This is the body of a sealed 1500 V solar cable plug. Sizes in mm; positions run forward from its shoulder.

- Male half: mouth 9.7 x 5, then bore 8.1 x 23 with flats 7.4 apart; pin 4; sleeve 12 outside. Two catches face the flats: 6 wide, at 6.8, edges 7.9 off axis.
- O-ring 7 x 1.5 seals that mouth.
- Contact: 5.5 diameter, front at 16, barbs 6.0 across at -6.2.
- Spring ring, 7.4 diameter, pressed in from -6.5 to -12.7; its spurs spring to 7.7 at -17.
- Seal collar 10.7, from -30.5 to -32.5; cable 7.
- Claw ring 11.6, standing at -32.5; six notches 1.4 wide, 0.8 deep.
- Nut M15 x 1.5, stopping at -20.4; 12 inward teeth, 15.8/16.9, 3.5 deep. It mustn't shake loose.
- Loads: 80 N on catches, 80 N on ring, 1.5 N m.
- Outdoors, V-0; 2,000,000 yearly.

Latches, thread and insulation in one piece at this volume mean injection moulding; PA6 V0 bends far enough for the latches.

- **Arms:** 1.5 mm thick at the root. Passing the catch takes 0.7 mm, so strain is below 1.5 × 1.5 × 0.7/6.9² = 3.3 %. The barb hooks back, because a pull on its outer side bends the arm inward.
- **O-ring groove:** 7.5 mm diameter leaves 1.1 mm for a 1.5 mm cord.
- **Bore:** steps stop the contact, ring, seal and claw. A bead of 0.18 mm holds the ring's spurs and is low enough to strip off the core. Six dogs fit the claw's notches.
- **Pawls:** two, over slots, reach 8.24 mm from the axis, 0.34 mm past the nut's tooth tips.
- **Tooling:** two splits part through the arms. Pockets, windows and slots lie along their pull, and leave a 1.6 mm web in place of a solid lump.

Weak spots: the nose's 0.65 mm wall relies on the male sleeve, and 40 N bends each arm at about 69 MPa beside the barb, so the latches' hold is to be tested.

The model, in build123d:

```python
"""Housing."""

from math import radians, tan
from build123d import *

DRAFT, LEAST_DRAFT = 1, 0.5
BORE_TAPER = tan(radians(LEAST_DRAFT))
NOSE_R, NOSE_L, EDGE_ROUND = 4.0, 22.5, 0.3
NOSE_FLATS = 6.9  # at the tip; they widen with the bore's draft, to leave an even wall of 0.65
BOSS_R, BOSS_L, BOSS_CONE = 4.6, 4.0, 1.2
ORING_X = 2.5
GROOVE_R, GROOVE_W, GROOVE_ROUND = 3.75, 2.1, 0.3  # squeezes the ring by a quarter in the male's mouth of 9.7
ARM_L, ARM_IN, ARM_OUT, ARM_TIP, ARM_NECK = 10.3, 6.15, 7.65, 7.25, 7.85
ARM_W = 5.5
BARB_X, BARB_R, BARB_RAMP, BARB_RAKE, BARB_BLEND = 7.1, 8.6, 35, 0.2, 2
BARB_HOLE_D, BARB_HOLE_AT = 0.8, (8.3, 7.7)
MARK_DEPTH, NOSE_MARK_D, NOSE_MARK_X, NECK_MARK_D = 0.1, 2.5, 13.5, 1.7
BODY_R, BODY_FLATS = 9.2, 11.4
FLANGE_R, FLANGE_X, FLANGE_T = 9.6, -20.4, 1.9
CONE_X, WAIST_X, WAIST_END, WAIST_R = -10.4, -5.2, -2.4, 7.05
CONE_SLOPE = (BODY_R - WAIST_R) / (WAIST_X - CONE_X)
PANEL_FROM, PANEL_TO, PANEL_WIDE, PANEL_NARROW, PANEL_DEPTH = -9.4, -6.1, 12.4, 8.2, 0.3
POCKET_XS, POCKET_W, SPINE_W, CORE_R = (-17.2, -13.5), 1.7, 3.1, 5.0
WINDOW_FROM, WINDOW_KNEE, WINDOW_TO, WINDOW_IN, WINDOW_HEEL, WINDOW_OUT = -7.9, -5.3, -2.1, 4.35, 5.95, 6.85
WEB = 1.6  # the floor between opposite pockets and windows
PLUS_L, PLUS_W, PLUS_H = 2.7, 0.5, 0.3
THREAD_D, THREAD_END, NECK_R, COLLAR_R = 15, -24.7, 6.9, 7.15
PITCH = 1.5
PAWL_X, PAWL_W, PAWL_L, PAWL_T, PAWL_TIP, PAWL_HEEL = -22.3, 2.2, 4.5, 1.0, 6.9, 2.5
NOTCH_X, NOTCH_Z = -24.1, 4.8
REAR_X, CLAW_X, SEAT_X = -35, -32.5, -30.5
PIN_HOLE_R, SOCKET_R, CABLE_R, SEAT_R, MOUTH_R, MOUTH_CHAMFER = 2.2, 2.85, 3.8, 5.35, 5.9, 0.15  # the contact slides in with 0.2 of play over its corners
DOGS = 6
DOG_R = 5.4
DOG_W = 1.2
DOG_H = 0.8
DOG_DRAFT = 3
COLLAR_SQUEEZE = 0.4
SEAL_COLLAR = SEAT_X - CLAW_X + COLLAR_SQUEEZE
TONGUE_ROOT = 0.3
CONTACT_R = 2.25
SET_BACK = 6.5
LANCE_L = 1.2
LANCE_RISE = 0.4
CONTACT_X = NOSE_L - SET_BACK
RING_X = -6.5
RING_R = 3.3
RING_RIM = 1.2
RING_SEAT_R = 3.66
CHAMBER_R = 3.35
CLICK_PLAY = 0.3
TINE_L, TINE_R, SPUR_L, SPUR_RISE, BEAD_H, BEAD_L = 5, 2.7, 4, 0.2, 0.17, 2
RING_END = RING_X - TINE_L - RING_RIM
LANCE = [(RING_X + CLICK_PLAY + LANCE_L, CONTACT_R), (RING_X + CLICK_PLAY, CONTACT_R + LANCE_RISE)]
TINE = [(RING_X - TINE_L, RING_R), (RING_X, TINE_R)]
SPUR = [(RING_END, RING_R), (RING_END - TONGUE_ROOT, RING_R), (RING_END - TONGUE_ROOT - SPUR_L, RING_R + SPUR_RISE)]
SIDES = (Plane.XZ, Plane.XZ.rotated((180, 0, 0)))


def around(*angles):
    return Locations([Rot(angle, 0, 0) for angle in angles])


def turned(*points):
    """The solid of revolution about X of an outline of (x, radius)."""
    with BuildPart() as solid:
        with BuildSketch(Plane.XZ):
            Polygon(*points, align=None)
        revolve(axis=Axis.X)
    return solid.part


def make_dogs(play=0, inner=DOG_R):
    """The dogs on a face at x = 0; with play, the claw's notches that take them."""
    with BuildPart() as dogs:
        with BuildSketch(Plane.YZ):
            with PolarLocations(inner, DOGS, start_angle=90):
                Rectangle(MOUTH_R + 0.2 - inner, DOG_W + 2 * play, align=(Align.MIN, Align.CENTER))
        extrude(amount=-DOG_H, taper=DOG_DRAFT)
    return dogs.part


def make_bore():
    """The step that stops the contact, its guide, the room for its barbs, the ring's shoulder, seat and bead, the cable's way, the seal's seat and the claw's step."""
    guide_end, rim, bead = LANCE[0][0] + 2, TINE[0][0], SPUR[-1][0] - 0.2
    with BuildPart() as bore:
        add(turned(
            (CONTACT_X, 0), (CONTACT_X, SOCKET_R), (guide_end, SOCKET_R + (CONTACT_X - guide_end) * BORE_TAPER), (RING_X, CHAMBER_R),
            (RING_X, RING_SEAT_R - TINE_L * BORE_TAPER), (rim, RING_SEAT_R), (RING_END, RING_SEAT_R),
            (bead + 1, RING_SEAT_R + BEAD_H), (bead + 0.1, RING_SEAT_R + BEAD_H + 0.01), (bead, RING_SEAT_R),
            (bead - BEAD_L, RING_SEAT_R + BEAD_L * BORE_TAPER), (bead - BEAD_L - 0.5, CABLE_R), (SEAT_X, CABLE_R + (bead - SEAT_X) * BORE_TAPER),
            (SEAT_X, SEAT_R - SEAL_COLLAR * BORE_TAPER), (CLAW_X, SEAT_R), (CLAW_X, MOUTH_R),
            (REAR_X + MOUTH_CHAMFER, MOUTH_R + (CLAW_X - REAR_X) * BORE_TAPER), (REAR_X, MOUTH_R + MOUTH_CHAMFER), (REAR_X, 0)))
        with Locations((CLAW_X, 0, 0)):
            add(make_dogs(), mode=Mode.SUBTRACT)
    return bore.part


def make_pin_hole():
    return turned((CONTACT_X, 0), (CONTACT_X, PIN_HOLE_R), (NOSE_L - EDGE_ROUND, PIN_HOLE_R + SET_BACK * BORE_TAPER), (NOSE_L, PIN_HOLE_R + EDGE_ROUND), (NOSE_L, 0))


def make_arm():
    """The upper latch arm; its barb hooks back, so that a pull doesn't cam it out, and is rounded about the connector's axis."""
    ramp, land = (BARB_R - ARM_TIP) / tan(radians(BARB_RAMP)), 0.2
    with BuildPart() as arm:
        with BuildSketch(Plane.XZ) as outline:
            Polygon((-0.2, ARM_IN), (ARM_L, ARM_TIP), (ARM_L, ARM_TIP + land), (ARM_L - ramp, BARB_R + land), (BARB_X - BARB_RAKE, BARB_R + land),
                    (BARB_X - BARB_RAKE, BARB_R), (BARB_X, ARM_NECK), (-0.2, ARM_OUT), align=None)
            fillet(outline.vertices().group_by(Axis.Y)[-1].sort_by(Axis.X)[-1], BARB_BLEND)
        extrude(amount=ARM_W / 2, both=True)
        Cylinder(BARB_R, 3 * ARM_L, rotation=(0, 90, 0), mode=Mode.INTERSECT)
        with BuildSketch(Plane.XZ.offset(ARM_W / 2), Plane.XZ.offset(-ARM_W / 2)):
            with Locations(BARB_HOLE_AT):
                Circle(BARB_HOLE_D / 2)
        extrude(amount=BARB_HOLE_D, both=True, mode=Mode.SUBTRACT)
    return arm.part


def make_pawl():
    """The upper pawl: it grows from the neck's collar and points the way that the nut tightens."""
    under = PAWL_TIP - PAWL_T
    with BuildPart() as pawl:
        with BuildSketch(Plane.YZ.offset(PAWL_X)):
            Polygon((PAWL_HEEL, under + 0.4), (0, COLLAR_R + 0.1), (-PAWL_L, PAWL_TIP), (-PAWL_L, under),
                    (PAWL_HEEL, under - (PAWL_L + PAWL_HEEL) * BORE_TAPER), align=None)
        extrude(amount=PAWL_W / 2, both=True)
        chamfer(pawl.edges().filter_by(Axis.Z).group_by(Axis.Y)[0].sort_by(Axis.X)[0], 0.4)
    return pawl.part


def make_corings():
    """What is cored out of one side of the body: four cross pockets and two windows."""
    with BuildPart() as corings:
        with BuildSketch(Plane.XZ.offset(WEB / 2)):
            with Locations([(x, (SPINE_W + BODY_R) / 2) for x in POCKET_XS]):
                SlotOverall(BODY_R, POCKET_W, rotation=90)
        extrude(amount=BODY_R, taper=-DRAFT)
        Cylinder(CORE_R, -2 * FLANGE_X, rotation=(0, 90, 0), mode=Mode.SUBTRACT)
        with BuildSketch(Plane.XZ.offset(BODY_FLATS / 2 + 0.5)) as window:
            Polygon((WINDOW_TO, WINDOW_IN), (WINDOW_TO, WINDOW_OUT), (WINDOW_FROM, WINDOW_OUT), (WINDOW_FROM, WINDOW_HEEL), (WINDOW_KNEE, WINDOW_IN), align=None)
            fillet(window.vertices(), 0.4)
        extrude(amount=(WEB - BODY_FLATS) / 2 - 0.5, taper=DRAFT)
        mirror(about=Plane.XY)
    return corings.part


def make_panel():
    """The sunk trapezoid in the body's cone."""
    with BuildPart() as panel:
        with BuildSketch(Plane.XZ.offset(BODY_FLATS / 2)) as outline:
            Polygon((PANEL_FROM, -PANEL_WIDE / 2), (PANEL_TO, -PANEL_NARROW / 2), (PANEL_TO, PANEL_NARROW / 2), (PANEL_FROM, PANEL_WIDE / 2), align=None)
            fillet(outline.vertices(), 0.2)
        extrude(amount=BODY_R - BODY_FLATS / 2, taper=-DRAFT)
        add(turned((CONE_X, 0), (CONE_X, BODY_R - PANEL_DEPTH), (WAIST_X, WAIST_R - PANEL_DEPTH), (WAIST_X, 0)), mode=Mode.SUBTRACT)
    return panel.part


def make_housing_outside():
    flange_end, lead, lean = FLANGE_X + FLANGE_T, 0.6 * PITCH, 0.1
    groove_from, groove_to = ORING_X - GROOVE_W / 2, ORING_X + GROOVE_W / 2
    with BuildPart() as housing:
        # thread, neck, flange, body and the boss with its groove; the end faces lean for draft
        with BuildSketch(Plane.XZ) as outline:
            Polygon((REAR_X, 0), (REAR_X, THREAD_D / 2 - lead), (REAR_X + lead, THREAD_D / 2), (THREAD_END, THREAD_D / 2), (NOTCH_X, NECK_R),
                    (FLANGE_X - lean, NECK_R), (FLANGE_X, FLANGE_R), (flange_end, FLANGE_R), (flange_end + lean, BODY_R), (-lean, BODY_R), (0, BOSS_R),
                    (groove_from, BOSS_R), (groove_from + lean / 2, GROOVE_R), (groove_to - lean / 2, GROOVE_R), (groove_to, BOSS_R),
                    (BOSS_L, BOSS_R), (BOSS_L + BOSS_CONE, BOSS_R - BOSS_CONE), (BOSS_L + BOSS_CONE, 0), align=None)
            rims = outline.vertices().group_by(Axis.Y)
            fillet([*rims[-1], rims[-2].sort_by(Axis.X)[-1]], EDGE_ROUND)
            fillet(outline.vertices().filter_by_position(Axis.Y, GROOVE_R - 0.01, GROOVE_R + 0.01), GROOVE_ROUND)
        revolve(axis=Axis.X)
        # nose with its keying flats
        with BuildPart():
            with BuildSketch(Plane.YZ.offset(NOSE_L)):
                Rectangle(2 * BOSS_R, NOSE_FLATS)
            extrude(amount=BOSS_L - NOSE_L, taper=-LEAST_DRAFT)
            Cylinder(NOSE_R, 2 * NOSE_L, rotation=(0, 90, 0), mode=Mode.INTERSECT)
        fillet(housing.edges().group_by(Axis.X)[-1], EDGE_ROUND)
        # two flats, out of which the cone and the waist stand
        with BuildPart(mode=Mode.SUBTRACT):
            with BuildSketch(*[side.offset(BODY_FLATS / 2) for side in SIDES]):
                with Locations((CONE_X / 2, 0)):
                    Rectangle(1 - CONE_X, 3 * BODY_R)
            extrude(amount=BODY_R)
            add(turned((CONE_X - 1, 0), (CONE_X - 1, BODY_R + CONE_SLOPE), (WAIST_X, WAIST_R), (WAIST_END, WAIST_R),
                       (1, WAIST_R + (WAIST_END - 1) * CONE_SLOPE), (1, 0)), mode=Mode.SUBTRACT)
        add(make_panel(), mode=Mode.SUBTRACT)
        # the neck's collar, and a notch under each pawl
        with Locations((PAWL_X, 0, 0)):
            Cylinder(COLLAR_R, PAWL_W, rotation=(0, 90, 0))
        with BuildSketch(*SIDES):
            with Locations((NOTCH_X, NOTCH_Z)):
                Rectangle(FLANGE_X - lean - NOTCH_X, THREAD_D / 2 - NOTCH_Z, align=Align.MIN)
        extrude(amount=NECK_R, taper=-LEAST_DRAFT, mode=Mode.SUBTRACT)
        with around(0, 180):
            add([make_arm(), make_pawl()])
            add(make_corings(), mode=Mode.SUBTRACT)
        # polarity sign and ejector marks
        with BuildSketch(Plane.XZ.offset(BODY_R + PLUS_H)):
            with Locations((sum(POCKET_XS) / 2, 0)):
                Rectangle(PLUS_L, PLUS_W)
                Rectangle(PLUS_W, PLUS_L)
        extrude(amount=-2 * PLUS_H)
        for x, r, d in ((NOSE_MARK_X, NOSE_R, NOSE_MARK_D), (PAWL_X, COLLAR_R, NECK_MARK_D)):
            with BuildPart(mode=Mode.SUBTRACT):
                with BuildSketch(Plane.XZ):
                    with Locations((x, 0)):
                        Circle(d / 2)
                extrude(amount=BODY_R)
                Cylinder(r - MARK_DEPTH, -2 * REAR_X, rotation=(0, 90, 0), mode=Mode.SUBTRACT)
    return housing.part


with BuildPart() as housing:
    add(make_housing_outside())
    add([make_bore(), make_pin_hole()], mode=Mode.SUBTRACT)

result = housing.part
```
